This brace stops a robot's floor stand from swaying sideways, by tying a vertical post to the horizontal foot below it. Both are 45 mm profiles with 10 mm slots for M8 slot nuts, and their front faces are flush. Measured from the stand's centre plane and up from the floor, the post's slot lies 52.5 mm out and is free from 135 to 740 mm up; the foot's slot lies 22.5 mm up, and the foot ends 400 mm out. The brace carries 0.9 kN along its length, push or pull, indoors, and six are needed a year.

The load runs along the brace, so a flat bar is enough. It is cut by laser, holes included, from 6 mm 6061 sheet, 30 mm wide.

Two M8 screws, 30 mm apart, hold each end. They sit 500 and 530 mm up the post, and 350 and 380 mm out on the foot. The ends turn to lie along their slots, and the straight part between the inner screws is 563 mm long at 58° to the floor.

Buckling sets the thickness. With pinned ends the bar would buckle at π² × 69,000 × 540 / 563² = 1.16 kN, above the 0.9 kN load, and the paired screws make its ends stiffer than that. A 5 mm bar would come down to 0.67 kN on the same sum. The 9 mm holes leave the fitter some play when lining up the slot nuts.

CAD program (OpenSCAD, mm):

```openscad
// Stand strut. Its y runs outward from the centre plane, and its z up from the floor.

$fn = 96;

SCREW_8_CLEARANCE = 9;
COLUMN_W = 150;
PROFILE = 45;
BEAM_X = (COLUMN_W - PROFILE) / 2;
STRUT_W = 30;
STRUT_T = 6;
STRUT_TOP = 530;
STRUT_REACH = 380;
STRUT_PITCH = 30;
STRUT_BOLTS = [
    [BEAM_X, STRUT_TOP],
    [BEAM_X, STRUT_TOP - STRUT_PITCH],
    [STRUT_REACH - STRUT_PITCH, PROFILE / 2],
    [STRUT_REACH, PROFILE / 2]
];
BEND_R = STRUT_W / 2 + 5;  // on the centre line

// Points on an arc, both ends included.
function arc(centre, r, from, to) =
    let (n = ceil(abs(to - from) * $fn / 360))
    [for (i = [0:n])
        let (a = from + (to - from) * i / n)
        centre + r * [cos(a), sin(a)]];

// The direction from one point to another.
function heading(p, q) = atan2(q[1] - p[1], q[0] - p[0]);

// The centre of a left-hand bend at a corner, between two headings.
function bend_centre(corner, a, b) =
    let (middle = (a + b) / 2 + 90)
    corner + BEND_R / cos((b - a) / 2) * [cos(middle), sin(middle)];

module strut_outline() {
    upper = heading(STRUT_BOLTS[0], STRUT_BOLTS[1]);
    slope = heading(STRUT_BOLTS[1], STRUT_BOLTS[2]);
    lower = heading(STRUT_BOLTS[2], STRUT_BOLTS[3]);
    top_bend = bend_centre(STRUT_BOLTS[1], upper, slope);
    foot_bend = bend_centre(STRUT_BOLTS[2], slope, lower);
    outer = BEND_R + STRUT_W / 2;
    inner = BEND_R - STRUT_W / 2;

    polygon(concat(
        arc(STRUT_BOLTS[0], STRUT_W / 2, upper + 90, upper + 270),
        arc(top_bend, outer, upper - 90, slope - 90),
        arc(foot_bend, outer, slope - 90, lower - 90),
        arc(STRUT_BOLTS[3], STRUT_W / 2, lower - 90, lower + 90),
        arc(foot_bend, inner, lower - 90, slope - 90),
        arc(top_bend, inner, slope - 90, upper - 90)
    ));
}

module strut() {
    rotate([90, 0, 90])
        linear_extrude(height = STRUT_T, center = true)
            difference() {
                strut_outline();
                for (p = STRUT_BOLTS)
                    translate(p) circle(d = SCREW_8_CLEARANCE);
            }
}

strut();
```
